Design the soft tread between a plastic toy wheel and the rubber track that runs round it. The yearly need is 120,000.

Measure outward from the wheel's inner edge. The wheel's barrel is 32 mm across there, narrows by 1 degree a side, and ends at 13.5 mm with a 1.8 mm rounding. A lip 23.6 mm across continues to 15 mm.

The track's pads should ride at a radius of about 19 mm, and follow each other at 10 mm. Between pads, arched links 1.7 mm wide dip 0.9 mm inside the pads' inner face. Two rows of them cross the wheel, centred at 2.7 and 12.3 mm, and they must not touch the tread.

The tread drives the track with up to 1.9 N. It is put on by hand without glue, and must not creep off on indoor floors.

The links need room under the pads, so the tread carries the track on studs instead of a smooth face. I mould it in TPE, which stretches over the wheel and grips the rubber track. Slides in the mould form the tread and draw the studs off sideways.

Four rows of 24 studs stand at 1.1, 4.3, 7.5 and 10.7 mm. That leaves a lane for each row of links. The studs are 1.5 mm high, so the 0.9 mm arches stay off the tread. Their tips lie at a radius of 18.9 mm and about 5 mm apart, half the pads' spacing, so every pad meets them alike.

The bore is 0.35 mm under the barrel's radius, a stretch of 2% that holds it without glue. The wall is about 1.8 mm. At the outer end the tyre turns in over the barrel as far as the lip, which stops it from creeping inward.

CAD program (build123d, mm):

```python
"""Tyre."""

import math
from build123d import *

DRAFT = 1  # degrees, on moulded walls
SEAT = (Align.CENTER, Align.CENTER, Align.MIN)
WHEEL_W = 15
BARREL_R = 16
BARREL_L = 13.5
LIP_R = 11.8
TYRE_R, TYRE_SHOULDER, STUD_R = 17.4, 3.4, 18.9
TYRE_STRETCH = 0.35  # its bore is 2% under the hub
STUDS, STUD_D, STUD_ROWS = 24, 1.4, (1.1, 4.3, 7.5, 10.7)


def lean(depth):
    """What a drafted wall gives over that depth."""
    return depth * math.tan(math.radians(DRAFT))


def tyre_room():
    """The hub's barrel and lip, a little small, so that the tyre grips."""
    bore = BARREL_R - TYRE_STRETCH
    with BuildPart() as room:
        with BuildSketch(Plane.XZ) as section:
            Polygon((0, 0), (bore, 0), (bore - lean(BARREL_L), BARREL_L), (LIP_R, BARREL_L), (LIP_R - 0.1, WHEEL_W), (0, WHEEL_W), align=None)
            fillet(section.vertices().sort_by_distance((bore, BARREL_L, 0))[0], 1.7)
        revolve()
    return room.part


with BuildPart() as tyre:
    with BuildSketch(Plane.XZ) as section:
        Polygon((0, 0), (TYRE_R, 0), (TYRE_R - lean(WHEEL_W) / 2, WHEEL_W), (0, WHEEL_W), align=None)
        fillet(section.vertices().sort_by_distance((TYRE_R, WHEEL_W, 0))[0], TYRE_SHOULDER)
    revolve()
    add(tyre_room(), mode=Mode.SUBTRACT)
    root = TYRE_R - 0.4
    with Locations([Rot(0, 0, (k + row / 2) * 360 / STUDS) * Pos(root, 0, z) * Rot(0, 90, 0) for row, z in enumerate(STUD_ROWS) for k in range(STUDS)]):
        Cone(STUD_D / 2 + 0.1, STUD_D / 2 - 0.2, STUD_R - root, align=SEAT)

result = tyre.part
```
